Rear service cover of a robot's base, which also carries the backup battery board.

- Datum: centre of the window, in the flat machined rear face.
- Window: 72 wide, 56 high.
- M3 threads in the face on 86 x 58.
- Battery board: 68 x 52, holes for M3 on 60 x 44, with two AA cells. It must stand clear behind the cover and come out with it when cells are changed.
- Nothing may stick out at the back except screw heads.
- Load: the board's own weight, shaken by the arm's movements.
- Indoors, dry, IP30. 1,200 wanted each year.

With the board fixed to the cover, four screws bring the cells out into the open; fixed inside the base, they would have to be changed through the window. The 68 x 52 board passes the 72 x 56 window with more than 1 mm to spare all round, draft included.

The cover is a flat plate, 98 x 74, in 1.5 mm DC01 steel, laser cut and painted. It overlaps the window by 13 at the sides and 9 above and below, which leaves metal round the Ø3.4 screw holes on 86 x 58.

Four Ø4.2 holes on 60 x 44 take standoffs that are clinched into the sheet and end flush outside. Screws through the plate would show four more heads and could turn when the board is taken off. Corners are rounded to 4 mm.

CAD program (CadQuery, mm):

```python
"""Battery cover."""

import cadquery as cq


def corners(length, width, centre=(0, 0)):
    return [(centre[0] + u * length / 2, centre[1] + v * width / 2) for u, v in ((-1, -1), (1, -1), (1, 1), (-1, 1))]


CLEARANCE = {2.5: 2.9, 3: 3.4, 4: 4.5, 5: 5.5, 8: 9}
SHEET = 1.5
BATTERY_COVER = (98, 74)
BATTERY_SCREWS = corners(86, 58)
BATTERY_POSTS = corners(60, 44)
CLINCH_HOLE = 4.2

result = (
    cq.Workplane("XY")
    .rect(*BATTERY_COVER)
    .extrude(SHEET)
    .edges("|Z")
    .fillet(4)
    .faces(">Z")
    .workplane(origin=(0, 0, SHEET))
    .pushPoints(BATTERY_SCREWS)
    .hole(CLEARANCE[3])
    .faces(">Z")
    .workplane(origin=(0, 0, SHEET))
    .pushPoints(BATTERY_POSTS)
    .hole(CLINCH_HOLE)
)
```
